At the front left corner of a slide stainer, this piece carries the fascia's profile on to the machine's side and fills the 30 mm between the left outer face and a 2 mm steel wall. With x from the machine's rear and z from the bench, in mm, the fascia's outline runs from (604, 121) to (624, 243), turns there with a 20 mm radius and goes on to (565, 285); the side panel's front edge runs through (515, 121), (515, 126), (501, 167) and (473, 210), with a 100 mm radius at (501, 167); and a hand-over opening has its edge through (540, 299), (532, 270), (532, 224) and (521, 213), then level, lined by 1 mm trim whose lip, from (532, 270) on, reaches 10 mm outward. The wall has two 4.5 mm screw holes for this piece, at (550, 195) and (595, 215). Hands brush it on their way to a drawer, but it bears no load; liquid solvent is kept off it, and the yearly need is 400.

The piece has a curved outline and should also be round towards the side, where hands pass. Folded sheet can't do both, and 400 a year with no load don't justify a mould. So I mill it from 30 mm ABS plate, which fills the space to the wall, and paint it. ABS doesn't stand liquid xylene, which is acceptable only because solvent is kept off.

The front follows the fascia's lines and its 20 mm radius. The outer edge along front and top is rounded by 12 mm.

Around the opening the outline stays 3 mm back, so the trim fits in and its lip covers 7 mm of the nose. Above (532, 270) the trim has no lip, and a 2 mm gap beside it stays uncovered. The inner corners there have a 5 mm radius, which an 8 mm cutter can follow. Towards the side panel a gap of 0.4 to 2 mm remains.

Two 2.8 mm pilot holes, 12 mm deep, take 3.5 mm tapping screws through the wall from inside. They end well short of the outer face, so no screw shows.

The model, in CadQuery:

```python
"""Cheek nose."""

import cadquery as cq

WAIST_Z = 121
LEFT_OUT = 30
LEFT_IN = 32
BROW, NOSE, CHIN = (565, 285), (624, 243), (604, WAIST_Z)
NOSE_R, EDGE_R = 20, 12
OPENING = [(540, 299), (532, 270), (532, 224), (521, 213), (350, 213), (339, 224), (339, 317)]
PILOT = 2.8
SCREW_LONG = 13  # Tapping screw 3.5x13
SCREW_SPOTS = [(550, LEFT_IN, 195), (595, LEFT_IN, 215)]


def beside(corners, by):
    """The inner corners of a line to the left of the given one."""
    points = [complex(*c) for c in corners]
    ways = [(b - a) / abs(b - a) for a, b in zip(points, points[1:])]
    mitres = [by * (b - a) / (b / a).imag for a, b in zip(ways, ways[1:])]
    return [((p + m).real, (p + m).imag) for p, m in zip(points[1:], mitres)]


notch = beside(OPENING, 3)[:3]
outline = [(517, WAIST_Z), CHIN, NOSE, (543.5, 300), *notch, (474.5, 210), (502, 167.5)]
rounded = [(NOSE, NOSE_R), *[(corner, 5) for corner in notch], ((502, 167.5), 100)]

piece = cq.Workplane("XZ").polyline(outline).close().extrude(-LEFT_OUT)
for (x, z), radius in rounded:
    piece = piece.edges(cq.selectors.NearestToPointSelector((x, LEFT_OUT / 2, z))).fillet(radius)

piece = piece.faces("<Y").edges().filter(lambda e: e.Center().x > BROW[0]).fillet(EDGE_R)

# pilot holes for the tapping screws
deep = SCREW_LONG + 1
pilot = (
    cq.Workplane("XY")
    .polyline([(0, 0), (PILOT / 2, 0), (PILOT / 2, -deep), (0, -deep - 0.3 * PILOT)])
    .close()
    .revolve(360, (0, 0, 0), (0, 1, 0))
)
for spot in SCREW_SPOTS:
    piece = piece.cut(pilot.translate(spot))

result = piece
```
